Your gear turns one rotor of a toy quadcopter. Take z along the rotor's shaft, from the body's seam.

It meshes with an acetal pinion of 11 teeth, module 0.3, 20°, profile shift +0.3, whose teeth span z 0.9 to 4.5. The centres are 11.25 mm apart and may stray by 0.1 mm. The motor turns at about 30,250 rpm when the rotor needs 5,200.

The shaft offers a knurled seat 2.06 mm across, from a shoulder at z 0.2 up to z 6.4. The shaft's plain tip, 1.96 mm, enters first, from below. At rest the gear sits on a bronze bush at z 0.2. The propeller's hub starts at z 7.2, and the opening round the gear is 21.2 mm wide.

Torque is 6.5 mN m at full throttle and 22 mN m for 0.1 s when a blade jams. It runs dry and open to dust. 400,000 a year, and every gram flies.

30,250 / 5,200 = 5.8, so 11 teeth call for 64, and the two fit the 11.25 mm centres. The profile shift is −0.3, to match the pinion. The teeth are thinned by 0.08 mm, which keeps some backlash when the centres are 0.1 mm close.

A jam puts 22 / 9.6 = 2.3 N on the teeth. Moulded nylon takes that and runs dry against acetal.

The face is 2.2 mm wide and lies wholly within the pinion's. Behind the teeth there is only a thin rim, a 0.9 mm web and six 3.4 mm holes, to save weight.

The hub is much longer than the face, z 0.2 to 7, because the press on the knurl must carry the torque and keep the gear square. Its bore is 2.0 mm, 0.06 mm tight. The lower mouth stays sharp-edged, since it stops on the shaft's shoulder; the shaft's slimmer tip leads it in.

The model, in FreeCAD:

```python
"""Spur gear."""

import math
import FreeCAD as App
import Part
from FreeCAD import Vector

DRAFT = 0.7
MODULE = 0.3
GEAR_TEETH = 64
SHIFT = 0.3
DEDENDUM = 1.45
PRESSURE_ANGLE = 20
GEAR_THINNED = 0.08
GEAR_Z, GEAR_W, GEAR_RIM_D, GEAR_WEB, GEAR_HUB_D, GEAR_HUB = 1.5, 2.2, 16.6, 0.9, 4.4, (0.2, 7)
GEAR_HOLES, GEAR_HOLE_D, GEAR_HOLE_R = 6, 3.4, 5.7
HUB_BORE = 2


def boss(d, tip, root, draft=DRAFT):
    """A round boss or core pin, d across at the height tip, and drafted toward the height root."""
    height = abs(root - tip)
    return Part.makeCone(d / 2, d / 2 + height * math.tan(math.radians(draft)), height,
                         Vector(0, 0, tip), Vector(0, 0, root - tip))


def tooth_outline(teeth, shift, thinned):
    """Involute teeth, the first one on +x."""
    pitch_r, pressure = MODULE * teeth / 2, math.radians(PRESSURE_ANGLE)
    base_r, tip_r, root_r = pitch_r * math.cos(pressure), pitch_r + MODULE * (1 + shift), pitch_r - MODULE * (DEDENDUM - shift)
    involute = lambda angle: math.tan(angle) - angle
    thick = MODULE * (math.pi / 2 + 2 * shift * math.tan(pressure)) - thinned
    half = lambda r: thick / 2 / pitch_r + involute(pressure) - involute(math.acos(min(base_r / r, 1)))
    polar = lambda r, angle: Vector(r * math.cos(angle), r * math.sin(angle), 0)
    start_r, step, edges = max(base_r, root_r), 2 * math.pi / teeth, []
    for k in range(teeth):
        left, right = ([polar(r, k * step + way * half(r)) for r in (start_r, (start_r + tip_r) / 2, tip_r)] for way in (1, -1))
        edges.append(Part.Arc(*right).toShape())
        edges.append(Part.LineSegment(right[2], left[2]).toShape())
        edges.append(Part.Arc(*left[::-1]).toShape())
        edges.append(Part.Arc(left[0], polar(root_r - 0.03, (k + 0.5) * step), polar(start_r, (k + 1) * step - half(start_r))).toShape())
    return Part.Face(Part.Wire(edges))


outline = tooth_outline(GEAR_TEETH, -SHIFT, GEAR_THINNED).translated(Vector(0, 0, GEAR_Z))
gear = outline.extrude(Vector(0, 0, GEAR_W))
gear = gear.cut(boss(GEAR_RIM_D, GEAR_Z + GEAR_W - GEAR_WEB, GEAR_Z, 3))
gear = gear.multiFuse([boss(GEAR_HUB_D, end, GEAR_Z + GEAR_W - GEAR_WEB) for end in GEAR_HUB]).removeSplitter()
for i in range(GEAR_HOLES):
    angle = math.radians(180 / GEAR_TEETH + i * 360 / GEAR_HOLES)
    center = Vector(GEAR_HOLE_R * math.cos(angle), GEAR_HOLE_R * math.sin(angle), 0)
    gear = gear.cut(Part.makeCylinder(GEAR_HOLE_D / 2, 10, center))
gear = gear.cut(Part.makeCylinder(HUB_BORE / 2, 10))
# the lower mouth stays square, since it stops on the shaft's shoulder; the shaft's tip leads it in
mouth = [e for e in gear.Edges
         if isinstance(e.Curve, Part.Circle)
         and abs(e.Curve.Radius - HUB_BORE / 2) < 1e-3
         and abs(e.CenterOfMass.z - GEAR_HUB[1]) < 1e-3]
gear = gear.makeChamfer(0.3, mouth)

result = gear
Part.show(result)
```
